The lid of a heated 3D printer is a 4 mm acrylic pane on two friction hinges. Each hinge needs a part under the pane that keeps its screws from cracking the plastic.

- Hinge: a leaf 38 mm long on top of the pane, with two M4 screws 25 mm apart, parallel to the hinge axis. The screws reach 7 mm below the pane and take stop nuts 5 mm high.
- Load: each hinge holds the lid at any angle with 0.6 N·m.
- Room: with the lid shut, the part hangs in the lid opening. The opening's rear edge lies 6 mm behind the screws. Nothing limits the part forward or sideways.
- Air below the lid: up to 70 °C.
- Quantity: 800 a year, two per printer.

The screws' pull and the hinge's torque have to be spread over acrylic, which cracks under small, hard contacts. A flat steel plate, 60 × 20 × 1.5 mm, does this.

- **Reach forward:** the front edge lies 15 mm ahead of the screws. Taken about the screw line, 0.6 N·m gives 0.6 / 0.015 = 40 N along that edge. Bare nuts, 3.5 mm from middle to flat, would press with about 170 N on two small spots.
- **Reach back:** only 5 mm, which leaves 1 mm to the edge of the opening. When the lid is pushed open, the hinge's friction acts the other way and loads this edge instead, with 0.6 / 0.005 = 120 N. That is the plate's highest edge load, but it is still spread along the edge and not on two small spots.
- **Length:** 60 mm, so it runs 11 mm past the hinge leaf at each end.
- **Thickness:** the screws leave 7 − 5 = 2 mm for the plate. At 1.5 mm the stop nuts still engage fully.

The plate is laser-cut with two 4.5 mm holes and 4 mm corner radii, so 800 a year need no tool. Tumbling takes the burr off the edges that touch the pane, and zinc keeps rust away.

The model, in CadQuery:

```python
"""Hinge backing. It spreads the hinge's torque and the nuts' pressure over the lid's underside; the origin lies between its holes."""

import cadquery as cq

SHEET = 1.5
CLEAR = {2: 2.4, 3: 3.4, 4: 4.5, 5: 5.5}
LID_HINGE_HOLES = 25
HINGE_BACKING = (20, 60)

backing = (
    cq.Workplane("XY")
    .center(5 - HINGE_BACKING[0] / 2, 0)
    .rect(*HINGE_BACKING)
    .extrude(-SHEET)
    .edges("|Z")
    .fillet(4)
)

holes = (
    cq.Workplane("XY")
    .pushPoints([(0, -LID_HINGE_HOLES / 2), (0, LID_HINGE_HOLES / 2)])
    .circle(CLEAR[4] / 2)
    .extrude(-SHEET)
)

result = backing.cut(holes)
```
